This piece joins a gear motor to the deck of a small robot car, and it is the motor's only support. Datum: the middle of its foot, on the deck's top face; x along the car, y outboard, z up.

The deck is 3 mm thick and has M3 clearance holes at x = ±4, y = 0. The kit's standard screw is M3 × 10. The gearbox's flat side stands at y = 3. It has two M3 through-holes along y, at x = 0, z = 3.75 and z = 21.25. Inboard there is 15 mm of free room.

The axle stands 20.5 mm from the datum along x. The wheel can push up with 6 N at y = 41.5 and outward with 2.7 N at z = −17.5, and the motor stalls at 80 N mm. School classes will build the car and take it apart again many times. We need 80,000 a year.

Repeated assembly decides the material: screws driven into plastic would wear out their threads, so I use aluminium. A plain block needs only sawing from 14 × 6 mm flat bar, drilling and tapping in a jig, and tumbling. A bent angle would be too thin to tap and would need extra nuts.

The block is 6 mm thick, which leaves 1.5 mm of metal on either side of an M3 thread. It is 14 mm wide, so the threads at x = ±4 also have 1.5 mm outside them and 0.85 mm between them and the lower cross hole. They are tapped 8.5 mm deep in 10.5 mm drillings; a 10 mm screw through the deck uses 7 mm.

The two cross holes are 3.3 mm, and the block ends at 24 mm, 1.1 mm above the upper one. Strength is no issue: 6 × 41.5 + 2.7 × 21.25 = 306 N mm on the section through the lower hole, about 61 mm³, is 5 MPa. The axle's distance along the car and the stalled motor add up to 6 × 20.5 + 80 = 203 N mm across the block's width, on about 160 mm³, which is 1.3 MPa more: 6.3 MPa at the worst corner.

The model, in FreeCAD:

```python
"""Motor bracket."""

import FreeCAD as App
import Part
from FreeCAD import Vector

SIDES = (-1, 1)
DECK_T = 3
LOWER_Z = 14.5  # floor clearance
LOWER_TOP = LOWER_Z + DECK_T
GEARBOX_BOLTS = [(-20.5, s * 8.75) for s in SIDES]
BRACKET_W = 14
BRACKET_T = 6
BRACKET_H = 24
BRACKET_TAPS = (-4, 4)
BRACKET_TAP_DEPTH = 8.5
BRACKET_DRILL_DEPTH = 10.5
BRACKET_HOLE = 3.3
WHEEL_R = 30
BRACKET_BOLTS = [WHEEL_R - LOWER_TOP + y for _, y in GEARBOX_BOLTS]

bracket = Part.makeBox(BRACKET_W, BRACKET_T, BRACKET_H, Vector(-BRACKET_W / 2, -BRACKET_T / 2, 0))
for z in BRACKET_BOLTS:  # TT gear motor's holes, 17.5 apart
    bracket = bracket.cut(
        Part.makeCylinder(BRACKET_HOLE / 2, BRACKET_T + 2, Vector(0, -BRACKET_T / 2 - 1, z), Vector(0, 1, 0))
    )
for x in BRACKET_TAPS:  # M3, from below
    bracket = bracket.cut(Part.makeCylinder(1.5, BRACKET_TAP_DEPTH, Vector(x, 0, 0)))
    bracket = bracket.cut(Part.makeCylinder(1.25, BRACKET_DRILL_DEPTH, Vector(x, 0, 0)))

result = bracket
Part.show(result)
```
